Four speed controllers and a power board sit just above the floor of a quadcopter's body. The floor is a laminate that takes up damp, so put an insulating layer on it, in case a solder end comes down in a crash. The supply is 16.8 V at most.

From the body's centre: the controllers are 31 x 15 mm, centred at (±39, ±8.4), and are stuck down over this layer; some of their heat goes through it. The power board is 36 mm square at the centre, on 6 mm round spacers at (±15.25, ±15.25) that are screwed through the floor and must stand on it bare.

Wall bosses come in to y ±16.6 at x −36.2 and 37. A receiver's pad starts at x −55.5 and pillars at x 57. 2,000 a year, laid by hand.

At under 17 V any sound film insulates, so handling and heat set the thickness. I take self-adhesive PET, 0.25 mm: stiff enough to lay flat by hand, and thin enough to add little to the heat path. A steel-rule die cuts each one in a single stroke.

One sheet of 110.5 x 31.8 mm covers all four controllers, with 0.75 mm to spare at the ends. Its long edges are flush with the controllers, whose solder ends lie at least 1.6 mm further in. It can't be wider, because laid by eye it lands within about 0.5 mm, the die adds about 0.2 mm, and the wall bosses leave just that 0.7 mm on each side. The power board's outer 2.1 mm therefore overhangs it.

The four spacers pass through notches 7.5 mm wide, open to the long edges. They let the spacers stand on the floor, and lining them up with the spacers' screw holes places the film, so nobody has to measure. They leave 0.75 mm round the spacers, which takes the same 0.7 mm. Notches of 6.5 mm in a sheet 32.8 mm wide would leave only 0.25 mm there and 0.2 mm at the wall bosses, so the film could end up under one of them and hold it 0.25 mm off the floor. The corners are rounded to 1.5 mm so that they don't lift.

The part in FreeCAD (millimetres):

```python
"""Deck liner."""

import FreeCAD as App
import Part
from FreeCAD import Vector

CORNERS = [(1, 1), (-1, 1), (1, -1), (-1, -1)]
STACK_PITCH = 30.5                              # standard 30.5 mm board pattern
SPACER_D = 6
LINER = (110.5, 31.8)
LINER_T = 0.25
LINER_R = 1.5
LINER_NOTCH = 7.5
STACK = [(a * STACK_PITCH / 2, b * STACK_PITCH / 2) for a, b in CORNERS]

liner = Part.makeBox(LINER[0], LINER[1], LINER_T, Vector(-LINER[0] / 2, -LINER[1] / 2, 0))
liner = liner.makeFillet(LINER_R, [e for e in liner.Edges if e.BoundBox.ZLength > LINER_T / 2])

# Notch with its round end at the origin, open towards +y
r = LINER_NOTCH / 2
arc = Part.Arc(Vector(-r, 0, 0), Vector(0, -r, 0), Vector(r, 0, 0)).toShape()
sides = Part.makePolygon([Vector(r, 0, 0), Vector(r, SPACER_D, 0),
                          Vector(-r, SPACER_D, 0), Vector(-r, 0, 0)])
notch = Part.Face(Part.Wire([arc] + sides.Edges)).extrude(Vector(0, 0, LINER_T))

for x, y in STACK:
    turn = 0 if y > 0 else 180
    liner = liner.cut(notch.rotated(Vector(0, 0, 0), Vector(0, 0, 1), turn).translated(Vector(x, y, 0)))

result = liner.removeSplitter()
Part.show(result)
```
